An anodised aluminium bar of 25 mm slides through a bronze bush and is locked by a hand-turned M6 wing screw from above. The screw must not mark the bar, so a small piece goes between them. That piece is your job.

Heights count from the top of the bar. The bush wall reaches up to 3.5 mm. Its hole is 6 mm wide from the bar up to 1.4 mm, and 8 mm wide above that. The screw's flat tip is 4.8 mm across. The bush is slid sideways into a close bore with the piece already in place, so nothing may stand out of it. When the bar is pulled out for cleaning, the piece must not drop into the bore. Each carriage has two such locks, which makes 800 a year.

The piece must be softer than the anodised surface but still bear a screw, so I turn it from brass bar. Its flat nose first touches the round bar along a line and then beds in.

A headed shape keeps it from falling through. The nose is 5.8 mm in the 6 mm hole, and the head 7.5 mm in the 8 mm part, so it moves freely. The nose is 1.7 mm long where the narrow hole is 1.4. With the bar in place the head therefore hangs 0.3 mm above its step, and all of the screw's force goes into the bar. With the bar out, the pad drops by that 0.3 mm and stays.

The head is 1.3 mm thick. The whole pad is 3 mm high and lies 0.5 mm below the bush's outside, so the bush slides in over it. The edges have 0.2 mm chamfers.

CAD program (CadQuery, mm):

```python
"""Lock pad."""

import cadquery as cq

PAD_NOSE = (5.8, 1.7)
PAD_HEAD = (7.5, 1.3)
EDGE = 0.2

nose = (
    cq.Workplane("XY")
    .circle(PAD_NOSE[0] / 2)
    .extrude(PAD_NOSE[1])
    .faces("<Z")
    .edges()
    .chamfer(EDGE)
)

head = (
    cq.Workplane("XY", origin=(0, 0, PAD_NOSE[1]))
    .circle(PAD_HEAD[0] / 2)
    .extrude(PAD_HEAD[1])
    .edges("%CIRCLE")
    .chamfer(EDGE)
)

result = nose.union(head)
```
